In a small hot-air engine, this piston turns air pressure into the pull and push of a beam.
- It slides without oil in an upright glass cylinder of 13.00 mm bore, 29.5 mm long, and must seal without rings.
- Heights are from the cylinder's floor. A fork carries the piston; its top end moves between 23.6 and 34.7 mm.
- The fork has a hexagonal head, 8 mm across flats and 5.5 mm long, then a stem 7.9 mm across and 9 mm long, which is bonded into the piston with epoxy for 200 °C.
- One piston must serve two settings: fork top 4.5 mm above the piston's top, or 0.5 mm below it. It may not touch the floor in either.
- Pressure is up to 40 kPa, which is 5.3 N. Speed is up to 2,000 strokes each way a minute.
- The cylinder may reach 100 °C.
- 40,000 a year.

Sealing dry without rings calls for a long, close fit and little weight. I turn the piston from resin-impregnated graphite rod, 12.97 mm across and 18 mm long, with 0.03 mm of clearance. It weighs about 2.6 g. The product's parts list says phenolic laminate, which grows too much with heat; it must be changed to this graphite before any rod is ordered.

The proud fork sets the length: the piston's top then comes down to 19.1 mm, so 18 mm leaves 1.1 mm above the floor.

An 8 mm hollow, 16 mm deep, takes the stem at either setting and leaves a 2 mm crown. The mouth is opened to 9.4 mm for 6 mm, because the hexagon is 9.24 mm over its corners and its shoulder can lie 6 mm down. The wall there is still 1.8 mm. Both ends have 0.3 mm chamfers.

Heat hardly changes the fit. At about 5 × 10⁻⁶ per K, against the glass's 3.3 × 10⁻⁶, an 80 K rise takes only some 0.002 mm of the clearance. Phenolic laminate, at 20 to 30 × 10⁻⁶ per K, would take 0.017 to 0.028 mm of the 0.03 mm and could jam.

The part in CadQuery (millimetres):

```python
"""Power piston. Its open top lies at z = 0 and its closed end, which faces the cylinder's floor, at z = -18."""

import cadquery as cq

CHAMFER = 0.3
BORE = 13
PISTON_D, PISTON_L = BORE - 0.03, 18
PISTON_MOUTH = 9.4
PISTON_HOLLOW, PISTON_CROWN = 8, 2
FORK_HEAD = 5.5
FORK_OUT = (4.5, -0.5)  # height of the fork's top above the piston's top in the two settings; minus is below

result = (
    cq.Workplane("XY")
    .circle(PISTON_D / 2)
    .extrude(-PISTON_L)
    .edges("%CIRCLE")
    .chamfer(CHAMFER)
    .faces(">Z")
    .workplane(origin=(0, 0, 0))
    .cboreHole(PISTON_HOLLOW, PISTON_MOUTH, FORK_HEAD - min(FORK_OUT), PISTON_L - PISTON_CROWN)
)
```
